Inside the neck of a hollow silicone finger, a plug must seal the air chamber, hold the finger up and let air in. From the finger's top face, its neck is a 17 x 23 mm opening with 1.5 mm corners and a rim 2.5 mm thick, under which a 22 x 28 mm groove runs down to -4.5 mm; the rim may be stretched by a fifth when the plug goes in, and is then to be squeezed by about a quarter against a cap at 0 mm. The cap has a pocket 15.2 x 21.2 x 0.8 mm and a 10.3 mm hole, and is 2.5 mm thick with a washer and nut 3.3 mm high on top; at +6 mm seats a stem with a 9 mm hexagon, a 5 x 1 mm O-ring and an M5 end 9 mm long, unthreaded for 1.2 mm. Air at 100 kPa pushes with 62 N, and 1,600 are needed yearly.

A rib of 22 x 28 mm fills the groove and reaches 2.5 mm under the rim all round. Its top lies at -1.9 mm, so the rim is squeezed from 2.5 to 1.9 mm. A 15 x 21 mm boss stops in the cap's pocket and fixes that squeeze; it leaves 1 mm beside the rim for the rubber to bulge.

To get in, the rib has a 45 degree nose that starts at 16.4 x 22.4 mm, inside the opening. With 4 mm corners its girth is 93 mm against the neck's 77 mm, a stretch of 20 per cent.

The stud is M10 x 1. It has to surround the stem's 7.4 mm seal recess, which would leave no wall in an M8. The M5 port runs right through as the air path, with a 5.2 mm throat 2 mm deep for the stem's plain shank.

Stud and port are turned from 6061 bar, then rib and boss are milled.

The model, in CadQuery:

```python
"""Plug, stud upward. Its z = 0 is the underside, 5.5 mm below the finger's top face.

Heights named _Z count from the finger's lower tip, 32 mm below that face.
"""

import cadquery as cq

FINGER_TOP_Z = 32
RIM_W = 2.5
RIM_T = 2.5
RIM_SQUEEZE = 0.6
PORT_D = 5
THROAT_D, THROAT_DEPTH = 5.2, 2  # clears the unthreaded run-out of the stem's M5 end
SEAL_DEPTH = 0.8
RECESS_D = 7.4
BREAK = 0.3  # lead-ins and broken edges
PLUG_Z = 26.5
RIB_L, RIB_W, RIB_R = 22, 28, 4
NOSE = RIM_W + BREAK  # the rib's tapered underside starts inside the finger's neck and opens it
RIB_T = FINGER_TOP_Z - RIM_T + RIM_SQUEEZE - PLUG_Z
BOSS_L, BOSS_W, BOSS_R = 15, 21, 3  # leaves the squeezed rim room to bulge
CAP_POCKET = 0.8
BOSS_TOP = FINGER_TOP_Z + CAP_POCKET - PLUG_Z
STUD_D = 10
STUD_RELIEF_D = 8.6
STUD_RELIEF_W = 1.6
STUD_LEAD = 0.4
STEM_Z = 38
PLUG_H = STEM_Z - PLUG_Z

rib = (
    cq.Workplane("XY")
    .rect(RIB_L, RIB_W)
    .extrude(RIB_T)
    .edges("|Z")
    .fillet(RIB_R)
    .faces("<Z")
    .edges()
    .chamfer(NOSE)
    .faces(">Z")
    .edges()
    .chamfer(BREAK)
)
boss = (
    cq.Workplane("XY")
    .workplane(offset=RIB_T)
    .rect(BOSS_L, BOSS_W)
    .extrude(BOSS_TOP - RIB_T)
    .edges("|Z")
    .fillet(BOSS_R)
    .faces(">Z")
    .edges()
    .chamfer(BREAK)
)
relief_top = BOSS_TOP + STUD_RELIEF_W
relief = cq.Workplane("XY").workplane(offset=BOSS_TOP).circle(STUD_RELIEF_D / 2).extrude(STUD_RELIEF_W)
stud = (
    cq.Workplane("XY")
    .workplane(offset=relief_top)
    .circle(STUD_D / 2)
    .extrude(PLUG_H - relief_top)
    .faces(">Z")
    .edges()
    .chamfer(STUD_LEAD)
)

plug = (
    rib.union(boss)
    .union(relief)
    .union(stud)
    .faces(">Z")
    .workplane()
    .cboreHole(PORT_D, THROAT_D, THROAT_DEPTH)
    .faces(">Z")
    .workplane()
    .hole(RECESS_D, SEAL_DEPTH)
)

result = plug
```
